Closes one end of an acrylic liquid channel and holds its hose pipe; each product has two, so 40 a year. Zero is the channel floor, on the centre line of the 120 mm wide channel assembly.

The walls rise to 85 mm. They are 15 mm and 18.5 mm thick, and the thinner one narrows to 6 mm over its top 26 mm. The floor is 10 mm thick and rests on a metal base plate, which the end plate must not touch. Two 4 mm dowels stick 6 mm out of the walls' ends, at ±52 mm and height 40, and can slide 0.5 mm further in. The pipe is 45 mm outside and 40 mm inside, and is cemented in. It must never project into the channel, and the channel has to drain through it.

Liquid stands up to 70 mm deep. A hand may press down with 100 N on the pipe, 53 mm from the channel's end. Students should see through the plate.

Clear cast acrylic, 18 mm thick, keeps both faces as cast, so only the outline, port and dowel holes are milled. It is annealed before cementing to prevent crazing.

The plate is 120 × 94.5 mm. It covers the walls' full height and laps 9.5 mm of the floor's end, which leaves 0.5 mm over the base plate.

The port's centre is 19.5 mm up, so its 40 mm bore reaches 0.5 mm below the floor and leaves no sill. The pipe's socket is 45.2 mm across and 12 mm deep, with a shoulder behind it. Cast sheet may be too thin by 0.4 mm plus a tenth of its thickness, here 2.2 mm, and the shoulder then still has 3.8 mm behind it.

The hand brings 100 × 53 = 5,300 N mm to the cemented joint. Over the walls' ends, that is under 0.2 MPa. The dowels, in 4.2 mm holes, place the plate while the cement sets.

The part in FreeCAD (millimetres):

```python
"""End plate. The origin is the plate's middle, 37.75 above the channel floor, on the face toward the channel; Y is up, Z outward."""

import FreeCAD as App
import Part
from FreeCAD import Vector

LEAD_IN = 0.4  # chamfer of bores, sockets and spigots
BOND_GAP = 0.1  # a side, round what is bonded into a drilled or milled seat
COARSE_D = 8  # the largest spheres that the liquid carries
CHIP_W = 120
FLOOR_T = 10
CHANNEL_DEPTH = 85
PLATE_T, PLATE_CORNER_R = 18, 2
PLATE_LAP = FLOOR_T - 0.5  # on the end of the floor
PLATE_H = CHANNEL_DEPTH + PLATE_LAP
PIPE_BORE_D = 5 * COARSE_D  # too wide for spheres to arch across
PORT_H = PIPE_BORE_D / 2 - 0.5  # the bore reaches under the floor, so there is no sill and the channel drains at both ends
PIPE_D = 45
SOCKET_D, SOCKET_DEPTH = PIPE_D + 2 * BOND_GAP, 12  # the pipe stops on its shoulder, 3.8 inside the thinnest sheet
DOWEL_SEAT_L = 6  # depth of the dowel holes
DOWEL_SLIP_D = 4.2
FIXING_X = 52
END_DOWEL_H = 40


def seat(diameter, depth, mouth, direction):
    """A flat-bottomed hole with its lead-in, to cut from the mouth along the direction."""
    hole = Part.makeCylinder(diameter / 2, depth, mouth, direction)
    lead_in = Part.makeCone(diameter / 2 + LEAD_IN, diameter / 2, LEAD_IN, mouth, direction)
    return hole.fuse(lead_in)


plate = Part.makeBox(CHIP_W, PLATE_H, PLATE_T, Vector(-CHIP_W / 2, -PLATE_H / 2, 0))
corners = [e for e in plate.Edges if e.BoundBox.ZLength > PLATE_T / 2]
plate = plate.makeFillet(PLATE_CORNER_R, corners)

floor_y = PLATE_LAP - PLATE_H / 2

# Port, with the pipe's socket
port_y = floor_y + PORT_H
plate = plate.cut(seat(SOCKET_D, SOCKET_DEPTH, Vector(0, port_y, PLATE_T), Vector(0, 0, -1)))
plate = plate.cut(Part.makeCylinder(PIPE_BORE_D / 2, PLATE_T, Vector(0, port_y, 0)))

for x in (-FIXING_X, FIXING_X):
    plate = plate.cut(seat(DOWEL_SLIP_D, DOWEL_SEAT_L, Vector(x, floor_y + END_DOWEL_H, 0), Vector(0, 0, 1)))

result = plate.removeSplitter()
Part.show(result)
```
